- Shuts a hand hole under the elbow casting of a welding robot, through which cables are laid at assembly.
- Datum: the middle of the hole. The hole is 58 square with corners of 14.
- Round it is a flat milled seat with four M4 threads on a 72 square.
- The seat lies between two webs of the casting, 88 apart.
- A rubber gasket, 1 thick, lies between and is to be squeezed to 0.8.
- No load but the gasket's push. Spatter and dust from below; it must be earthed to the casting.
- Opened only for cable work. One per robot, 800 a year.

Only the gasket loads this cover, so it has to stay flat between its screws and resist spatter. A flat piece of 2 mm DC01, laser-cut, deburred and painted, does that without a bend or a tool, but only over a soft gasket.

Solid rubber is too stiff for it. Squeezed by a fifth, at a modulus of 3.5 MPa, it pushes with at least 0.7 MPa, or 9.1 N/mm along a land 13 wide. Over the 72 between screws that would bow half the sheet (42 x 2, 28 mm^4) by 5 x 9.1 x 72^4 / (384 x 210 000 x 28) = 0.54, against a squeeze of 0.2, so the gasket would be nearly loose midway. So the gasket's designer is asked for soft cellular rubber, still 1 thick, with holes of 9 at the four screws. It pushes with about 0.05 MPa and bows the sheet 0.04, which leaves 0.16 of the squeeze midway. The cover is fitted with four plain M4 washers, 9 across and 0.8 thick. One lies in each hole of the gasket, as a stop that sets the 0.8 and lets the screw be tightened.

At 84 square it leaves 2 to each web and overlaps the hole by 13 all round, a broad land for the gasket. The corners have a radius of 8.

Four 4.5 holes on the 72 square give the M4 screws 0.5 of play. They lie in the overlap: the edge of each hole is 4.75 from the line of the opening, 3.75 from the cover's straight sides and 2.9 from its rounded corner. Round the washers the gasket keeps 11 of rubber toward the opening, which seals, and 0.7 at the corner.

A toothed washer under one head can bite through the paint and earth the sheet, so it needs no earth stud of its own.

The part in CadQuery (millimetres):

```python
"""Throat cover. The middle of the hand hole is at x = 147, y = 0, and the gasket lies on the face at z = 2."""

import cadquery as cq


def both(v):
    return -v, v


CLEAR = {3: 3.4, 4: 4.5, 5: 5.5, 6: 6.6, 8: 9, 10: 11, 12: 13.5, 14: 14.5}
SHEET = 2
THROAT_COVER = (84, 84)
THROAT_AT = (147, 0)
THROAT_SCREWS = [(u, v) for u in both(36) for v in both(36)]  # a washer 0.8 thick round each, in the gasket, stops the cover

result = (
    cq.Workplane("XY", origin=(*THROAT_AT, 0))
    .box(*THROAT_COVER, SHEET, centered=(True, True, False))
    .edges("|Z")
    .fillet(8)
    .faces(">Z")
    .workplane(origin=(*THROAT_AT, 0))
    .pushPoints(THROAT_SCREWS)
    .hole(CLEAR[4])
)
```
